A driverless stacker carries its drive wheel and steering on a removable steel plate. Three identical supports join that plate to the welded frame.

- The frame's top edges are at height 0; the plate's underside is at 30 mm.
- Two supports stand on the upper edges of 15 mm ribs, centred on them. The third stands on a 25 mm bulkhead whose front face is 1 mm behind the screw's axis. Its rear side must bear on a wall 18 mm behind that axis.
- One M12 x 35 screw per support comes down through the plate and reaches 23 mm below the plate's underside.
- The wheel pushes the plate upward. With traction, one support sees a pull of up to 6 kN.
- The plate comes off for service.
- 600 a year.

The load tries to lift the plate off, so this is a nut as much as a spacer. It has to weld to the frame and hold a thread: S355 does both. I saw it from 36 mm square bar, 30 long, and drill and tap it M12.

The wall 18 behind the screw sets the 36 mm side, and the same block then serves all three places. It leaves 12 mm of steel between the thread and each face. The screw engages over 23 mm, nearly twice its diameter, which is ample for 6 kN.

On a 15 mm rib the block overhangs by 10.5 on each side, and a fillet fits in the corner underneath. The upper face is masked when the frame is painted, so the plate seats on bare steel.

CAD program (FreeCAD, mm):

```python
"""Shelf pad."""

import FreeCAD as App
import Part
from FreeCAD import Vector

SHELF_PAD_W = 36
SHELF_PAD_H = 30

w = SHELF_PAD_W / 2
pad = Part.makeBox(SHELF_PAD_W, SHELF_PAD_W, SHELF_PAD_H, Vector(-w, -w, 0))
pad = pad.cut(Part.makeCylinder(12 / 2, SHELF_PAD_H + 2, Vector(0, 0, -1)))

result = pad
Part.show(result)
```
